At the tip of an automatic screwdriver, a sprung sleeve holds each screw by suction until the bit has driven it. This block guides bit and sleeve. Heights are from its mouth, upward along the bit.

1. The bit is 4 mm in diameter and turns in a bush 6 mm outside and 5 mm long.
2. The sleeve has a collar 7.96 mm in diameter and 8 mm long, which starts at the mouth and must be able to rise 8 mm.
3. Its spring, 6.6 mm outside, stands on the collar and is 17 mm long as fitted.
4. A cap under the mouth retains the sleeve, with M3 screws 8 mm to each side of the bit.
5. The carrier's face is 20 mm behind the bit's axis. Its two M4 screws are at ±7 mm, 15 mm high.
6. An M5 vacuum fitting enters from the right.

60 a year.

Everything that must line up shares one stepped bore, cut from the mouth in a single set-up. The block round it is 6061, 24 mm wide, 30 mm deep and 30 mm high.

- The first 16 mm is reamed to 8 mm: 8 mm for the collar and 8 mm for its rise. The step there stops the sleeve.
- A 7.2 mm bore goes on to 25 mm and houses the spring, which seats on the next step.
- The last 5 mm is reamed to 6 mm for the bit's bush.

The vacuum port enters at 21 mm, inside the spring's room. The collar never rises past 16 mm, so it can't cover the port.

The M3 threads for the cap have 2.5 mm of wall on both sides. Two M4 threads in the back take the carrier's screws. The front edges are rounded to 4 mm.

CAD program (FreeCAD, mm):

```python
"""Nose block. Guides bit and sleeve, and leads the vacuum in; the bit's axis is y, the mouth on y = 0."""

import FreeCAD as App
import Part
from FreeCAD import Vector

DOWN = Vector(0, 0, -1)
RIGHT = Vector(1, 0, 0)
FRONT = Vector(0, -1, 0)


def pair(half, middle=0):
    return (middle - half, middle + half)


PITCH = {3: 0.5, 4: 0.7, 5: 0.8, 6: 1, 8: 1.25, 12: 1.75, 16: 2}
GUIDE12_TOP = 13
GUIDE9_TOP = 10
Z_SHOULDER = 26
HEAD_PLATE_T = 8
HEAD_Z = Z_SHOULDER + GUIDE12_TOP + HEAD_PLATE_T  # front face of the Z carriage
SLIDE_T = 8
SLIDE_Z = HEAD_Z + GUIDE9_TOP + SLIDE_T  # front face of the slide plate
BIT_X = 18
BIT_Z = 85
NOSE_Y = (-125, -95)
NOSE_W = 24
NOSE_FRONT = 95
NOSE_PORT_Y = -104
NOSE_SCREWS = [Vector(x, -110, 0) for x in pair(7, BIT_X)]
NOSE_CAP_BOLTS = pair(8, BIT_X)
SLEEVE_COLLAR = 8
SLEEVE_COLLAR_L = 8
SLEEVE_TRAVEL = 8
SLEEVE_ROOM = 25
SLEEVE_ROOM_D = 7.2
BIT_BUSH_D = 6


def tap_drill(d):
    return round(d - PITCH[d] + 0.01, 1)


def drilled(shape, d, way, points, depth):
    """The shape with holes sunk from these points; way points out of the material."""
    for p in points:
        shape = shape.cut(Part.makeCylinder(d / 2, depth, p, -way))
    return shape


def threaded(shape, d, way, points, depth):
    """A thread through a wall, or in a profile's core."""
    return drilled(shape, d, way, points, depth)


def reamed(shape, d, way, points, depth):
    """A hole that fits, H7: reamed, or bored if it is large."""
    return drilled(shape, d, way, points, depth)


def tapped(shape, d, way, points, depth):
    """A blind thread, drilled on for the tap's lead."""
    shape = threaded(shape, d, way, points, depth)
    return drilled(shape, tap_drill(d), way, points, depth + round(3 * PITCH[d]))


height = NOSE_Y[1] - NOSE_Y[0]
back = SLIDE_Z - BIT_Z
front = NOSE_FRONT - BIT_Z
mouth = Vector(0, 0, 0)
port = Vector(NOSE_W / 2, NOSE_PORT_Y - NOSE_Y[0], 0)

nose = Part.makeBox(NOSE_W, height, front - back, Vector(-NOSE_W / 2, 0, back))
corners = [
    e for e in nose.Edges
    if abs(e.CenterOfMass.z - front) < 0.01 and abs(abs(e.CenterOfMass.x) - NOSE_W / 2) < 0.01
]
nose = nose.makeFillet(4, corners)

nose = reamed(nose, SLEEVE_COLLAR, FRONT, [mouth], SLEEVE_COLLAR_L + SLEEVE_TRAVEL)
nose = drilled(nose, SLEEVE_ROOM_D, FRONT, [mouth], SLEEVE_ROOM)
nose = reamed(nose, BIT_BUSH_D, FRONT, [mouth], height)
nose = threaded(nose, 5, RIGHT, [port], 5)
nose = drilled(nose, tap_drill(5), RIGHT, [port], NOSE_W / 2)
nose = tapped(nose, 3, FRONT, [Vector(x - BIT_X, 0, 0) for x in NOSE_CAP_BOLTS], 6)
nose = tapped(nose, 4, DOWN, [p + Vector(-BIT_X, -NOSE_Y[0], back) for p in NOSE_SCREWS], 9)

result = nose
Part.show(result)
```
